Background: in a balance-wheel clock, this gear drives the escape wheel's pinion. The train stops and starts 4.2 times a second, and what power it has is small.

- The gear turns 72 times an hour and its pinion 504 times.
- That pinion is hardened steel with 8 leaves, module 0.3, 20 degrees, profile shift +0.5. Its axis is 9.6 mm away, and its leaves are 3.2 mm long.
- The gear is fixed on a steel arbor with a 2.03 mm seat, 1.5 mm long, against a 3.2 mm shoulder.
- The shoulder is 1 mm in front of the rear end of the pinion's leaves. The escape wheel turns 2.2 mm in front of the shoulder and overlaps the gear. One of the lever's pallet pins also hangs over the gear's teeth, and ends 1.76 mm in front of the shoulder.
- A post of 5.5 mm diameter stands 12 mm from the gear's axis.
- Torque is 0.35 N mm at most.
- 1,000 a year.

504/72 is 7, so 8 leaves call for 56 teeth. The pinion's +0.5 shift is balanced by -0.5 on the wheel, which keeps the shafts at 1.2 + 8.4 = 9.6 mm. The wheel is then 17.1 mm across and clears the post by 0.7 mm.

The tooth force is only 0.35 / 8.4 = 0.04 N, so strength doesn't matter; inertia does, because the wheel is started at every beat. I cut it from 1.21 mm brass and open it into five spokes, 1.4 mm wide. The rim keeps 1.35 mm under the roots, to stay round while the teeth are hobbed.

That thickness lies fully on the pinion's leaves and leaves 1 mm to the escape wheel and 0.55 mm to the pallet pin. The 2 mm bore is reamed and pressed on the seat up to the shoulder.

The model, in FreeCAD:

```python
"""Fourth wheel."""

from math import acos, cos, degrees, pi, radians, sin, tan

import FreeCAD as App
import Part
from FreeCAD import Vector


class Gear:
    def __init__(self, module, teeth, shift=0, angle=20):
        self.module = module
        self.teeth = teeth
        self.shift = shift
        self.angle = angle

    pitch = property(lambda g: g.module * g.teeth / 2)
    root = property(lambda g: g.pitch + g.module * (g.shift - 1.25))
    tip = property(lambda g: g.pitch + g.module * (1 + min(g.shift, 0.3)))  # small pinions are topped
    backlash = property(lambda g: 0.1 * g.module)


def polar(r, angle):
    return Vector(r * cos(radians(angle)), r * sin(radians(angle)), 0)


WHEEL_T = 1.21
FOURTH_WHEEL = Gear(0.3, 56, -0.5)
SEAT_D = 2


def teeth(gear):
    """Involute outline, with a tooth on +X."""
    angle = radians(gear.angle)
    base = gear.pitch * cos(angle)
    thick = gear.module * (pi / 2 + 2 * gear.shift * tan(angle)) - gear.backlash

    def half(r):
        roll = acos(min(1, base / r))
        return degrees(thick / (2 * gear.pitch) + tan(angle) - angle - tan(roll) + roll)

    low, foot = max(base, gear.root), half(gear.root)
    mid = (low + gear.tip) / 2
    step = 360 / gear.teeth

    outline = []
    for k in range(gear.teeth):
        a = k * step
        low_start, low_end = polar(low, a - half(low)), polar(low, a + half(low))
        tip_start, tip_end = polar(gear.tip, a - half(gear.tip)), polar(gear.tip, a + half(gear.tip))
        root_end = polar(gear.root, a + foot)
        if low > gear.root:
            outline.append(Part.LineSegment(polar(gear.root, a - foot), low_start))
        outline += [
            Part.Arc(low_start, polar(mid, a - half(mid)), tip_start),
            Part.Arc(tip_start, polar(gear.tip, a), tip_end),
            Part.Arc(tip_end, polar(mid, a + half(mid)), low_end),
        ]
        if low > gear.root:
            outline.append(Part.LineSegment(low_end, root_end))
        outline.append(
            Part.Arc(root_end, polar(gear.root, a + step / 2), polar(gear.root, a + step - foot))
        )
    return Part.Wire([curve.toShape() for curve in outline])


def crossings(hub, rim, spokes, width, thickness):
    """The windows between a wheel's spokes."""
    windows = Part.makeCylinder(rim, thickness).cut(Part.makeCylinder(hub, thickness))
    for k in range(spokes):
        arm = Part.makeBox(rim + 1, width, thickness, Vector(0, -width / 2, 0))
        arm.rotate(Vector(0, 0, 0), Vector(0, 0, 1), k * 360 / spokes)
        windows = windows.cut(arm)
    corners = [e for e in windows.Edges if abs(e.tangentAt(e.FirstParameter).z) > 0.99]
    return windows.makeFillet(0.3, corners)


gear = FOURTH_WHEEL
bore = SEAT_D
thickness = WHEEL_T

windows = crossings(
    bore / 2 + 1.8, gear.root - 0.6 - 2.5 * gear.module, 5, 4 * gear.module + 0.2, thickness
)

wheel = Part.Face(teeth(gear)).extrude(Vector(0, 0, thickness))
result = wheel.cut(windows).cut(Part.makeCylinder(bore / 2, thickness))
Part.show(result)
```
